An earthed steel tie plate runs up the face of a transformer's limb, and this part must keep it off the core, which may be earthed at one point only. The plate's two steel pins are 35.6 mm in diameter and 970 mm apart; its insulated part is 71 mm wide, runs from 50 mm below the lower pin's centre to 67.5 mm above the upper one's, and lies 5 mm off the core's flat face, which is 95 mm wide, while the pins' tips come to 3 mm from that face. The face ends 47.5 mm beyond each pin's centre; above the upper pin a glass-fibre filler, 80 mm wide and flush with the face, carries the seat on to 67.5 mm. At each end a clamp presses the stack with up to 11.5 kN over a height of at least 95 mm, beside a winding that may average 140 °C; 3,000 are needed a year, for dry rooms and storage at −25 °C.

This is a thin spacer that must insulate and stay hard under a clamp. Glass laminate does both. The pressure is modest: 11,500 / (70 × 95 − π × 40² / 4) = 2.1 MPa beside a pocket. Its life next to the hot winding is still to be tested.

The strip is 5 mm thick, to fill the gap, and 1,087.5 mm long, to back the whole insulated length of the plate. At 80 mm wide it stands 4.5 mm past the plate on each side, which lengthens the surface path to the core, yet the 95 mm face, and above it the 80 mm filler, still support its full width.

The pins need room, so two pockets of 40 mm diameter are routed 3 mm deep, 970 mm apart. They are blind: 2 mm of laminate and 1 mm of air remain between each steel tip and the core. A through hole would leave only air there. Everything else is a plain strip, sawn to size.

The part in FreeCAD (millimetres):

```python
"""Tie insulation. The origin lies midway between the two pins' centres, on the core's face; y runs up the limb, and z toward the tie plate."""

import FreeCAD as App
import Part
from FreeCAD import Vector

PACKETS = ((180, 50), (170, 64), (155, 77), (135, 89), (115, 98), (95, 106))  # sheet width and half stack, 323 cm2 net
CORE_W = PACKETS[0][0]
WINDOW_H = 790
YOKE_PITCH = WINDOW_H + CORE_W
TIE_END = 50
SEAT_PACKETS = PACKETS[:-4:-1]  # the upper clamps bear on these three, from the outermost inward
SEAT_TOP = SEAT_PACKETS[-1][0] / 2  # above the yoke's middle
TIE_BOTTOM, TIE_TOP = -YOKE_PITCH / 2 - TIE_END, YOKE_PITCH / 2 + SEAT_TOP
TIE_L = TIE_TOP - TIE_BOTTOM
TIE_INSULATION_W = 80
TIE_INSULATION_T = 5
PIN_POCKET_D = 40
PIN_POCKET = 3

strip = Part.makeBox(TIE_INSULATION_W, TIE_L, TIE_INSULATION_T, Vector(-TIE_INSULATION_W / 2, TIE_BOTTOM, 0))
for y in (-YOKE_PITCH / 2, YOKE_PITCH / 2):
    strip = strip.cut(Part.makeCylinder(PIN_POCKET_D / 2, PIN_POCKET, Vector(0, y, TIE_INSULATION_T - PIN_POCKET)))

result = strip
Part.show(result)
```
